The gearbox of a solar walking toy drives the middle leg axle through this gear, from above.
- Datum: inner face of the frame's right side; distances run inward along the axle.
- Axle: hexagon, 3 mm across flats. The gear must slide on by hand and drive it.
- Driving gear: acetal, 16 teeth, module 1, 20°, profile shift +0.4, 20 mm above the axle, teeth from 6.7 to 9.7 mm.
- The gear also fills the axle from the frame, with 0.2 mm of end play, to a coupling at 10.0 mm.
- Two fixed rods, 4 mm in diameter, run parallel to the axle, 15 mm in front and behind.
- Body floor: underside 8.5 mm above the axle, open for 10 mm fore and aft.
- Ground: 15.8 mm below the axle.
- Torque: 9 mN m running, 13.8 peak, unlubricated.
- Reduction 1.5; 200,000 a year.

A reduction of 1.5 at 20 mm centres gives 24 teeth of module 1. The rods are the tight spot: their near sides are 13 mm from the axle, exactly where standard tips would run. With a profile shift of −0.4, matching the driver's, and an addendum of 0.9 the tips stay at 12.5 mm, clear by 0.5. At the floor's underside the wheel reaches 9.2 mm fore and aft, inside the 10 mm opening.

Peak tooth force is 13.8 / 12 = 1.2 N on teeth 3 mm wide, so strength is ample. I use ABS: it is cheap, holds its size, and runs dry against the driver's acetal.

The hub makes the gear 9.8 mm long, so it is its own spacer between frame and coupling. The hexagonal bore is 0.05 mm free and countersunk at one end.

One face is dished to leave a 1.5 mm web, which avoids a thick disc. The gate's pip is sunk in a dimple in the hub's end, so it cannot hold the coupling off.

The part in CadQuery (millimetres):

```python
"""Axle wheel, on the middle leg axle. Its frame end is on z = 0, 0.2 mm inward of the frame's inner face; z runs inward along the axle."""

from math import acos, cos, degrees, pi, radians, sin, tan
import cadquery as cq

SLIP = 0.05
GAP = 0.2
DRAFT = 1
ROOT_ROUND = 0.2
AXLE_AF = 3
DIMPLE_D, DIMPLE_DEPTH = 1.6, 0.5  # sinks the pip of a pin gate
BODY_X = 20
COARSE_M = 1
COARSE_BACKLASH = 0.15
DRIVEN_TEETH = 24
DRIVE_SHIFT = 0.4
DRIVE_X, DRIVE_W, DRIVE_WEB = -13.3, 3, 1.5  # the first is where the teeth start, from the middle of the body
WHEEL_HUB_D, WHEEL_GATE_R = 7.6, 2.7
PINION_X = -2.4
COUPLING_L = 7.6
COLLAR_D = 6.6


def polar(radius, angle):
    return radius * cos(radians(angle)), radius * sin(radians(angle))


def slope(length, angle=DRAFT):
    return length * tan(radians(angle))


def turned(profile):
    """A profile of (radius, z) revolved about z."""
    return cq.Workplane("XZ").polyline(profile).close().revolve(360, (0, 0), (0, 1))


def peg(d, z0, z1, draft=0):
    """A round post from z0 to z1, with draft."""
    return turned([(0, z0), (d / 2, z0), (d / 2 - slope(abs(z1 - z0), draft), z1), (0, z1)])


def hex_bore(af, z0, z1):
    """A hexagonal socket from its countersunk mouth at z0 down to z1."""
    corner = af / 2 / cos(pi / 6) + 0.05
    socket = cq.Workplane("XY", origin=(0, 0, z1)).polygon(6, af / cos(pi / 6)).extrude(z0 - z1)
    return socket.union(turned([(0, z0), (corner, z0), (0, z0 - corner)]))


def half_tooth(module, teeth, shift, backlash, radius):
    """Half the angle that a 20 degree involute tooth takes up at that radius."""
    alpha, pitch = radians(20), module * teeth / 2
    there = acos(min(pitch * cos(alpha) / radius, 1))
    return degrees((pi / 2 + 2 * shift * tan(alpha)) / teeth - backlash / 2 / pitch + tan(alpha) - alpha - tan(there) + there)


def gear(module, teeth, shift, backlash, z, width, addendum=1.0, dedendum=1.25):
    """A spur gear from z up, with a tooth on +x and rounded roots."""
    pitch = module * teeth / 2
    root, tip = pitch - module * (dedendum - shift), pitch + module * (addendum + shift)
    neck = root + ROOT_ROUND * module
    foot = pitch * cos(radians(20))
    flank = [(r, half_tooth(module, teeth, shift, backlash, r)) for r in (foot, (foot + tip) / 2, tip)]
    step, half_foot = 360 / teeth, flank[0][1]
    outline = cq.Workplane("XY", origin=(0, 0, z)).moveTo(*polar(neck, -half_foot))
    for k in range(teeth):
        rise, fall = ([polar(r, k * step + way * half) for r, half in flank] for way in (-1, 1))
        outline = (
            outline.lineTo(*rise[0])
            .threePointArc(rise[1], rise[2])
            .lineTo(*fall[2])
            .threePointArc(fall[1], fall[0])
            .lineTo(*polar(neck, k * step + half_foot))
            .threePointArc(polar(root, (k + 0.5) * step), polar(neck, (k + 1) * step - half_foot))
        )
    return outline.close().extrude(width)


def dimple(radius, z):
    """For a gate on +y, sunk into the face at height z."""
    return peg(DIMPLE_D, z, z - DIMPLE_DEPTH, 10).translate((0, radius, 0))


def coarse_wheel(teeth, shift, addendum, z):
    """A wheel of the leg drive from z up, dished on top."""
    dish_d = COARSE_M * (teeth + 2 * shift - 2.5) - 2 * DRIVE_WEB
    return gear(COARSE_M, teeth, shift, COARSE_BACKLASH, z, DRIVE_W, addendum).cut(
        peg(dish_d, z + DRIVE_W, z + DRIVE_WEB, 3)
    )


SLEEVE_L = PINION_X - COUPLING_L + BODY_X - GAP
AXLE_WHEEL_TEETH_Z = DRIVE_X + BODY_X - GAP

result = (
    coarse_wheel(DRIVEN_TEETH, -DRIVE_SHIFT, 0.9, AXLE_WHEEL_TEETH_Z)
    .union(peg(COLLAR_D, AXLE_WHEEL_TEETH_Z, 0, DRAFT))
    .union(peg(WHEEL_HUB_D, AXLE_WHEEL_TEETH_Z, SLEEVE_L, DRAFT))
    .cut(dimple(WHEEL_GATE_R, SLEEVE_L))
    .cut(hex_bore(AXLE_AF + SLIP, SLEEVE_L, 0))
)
```
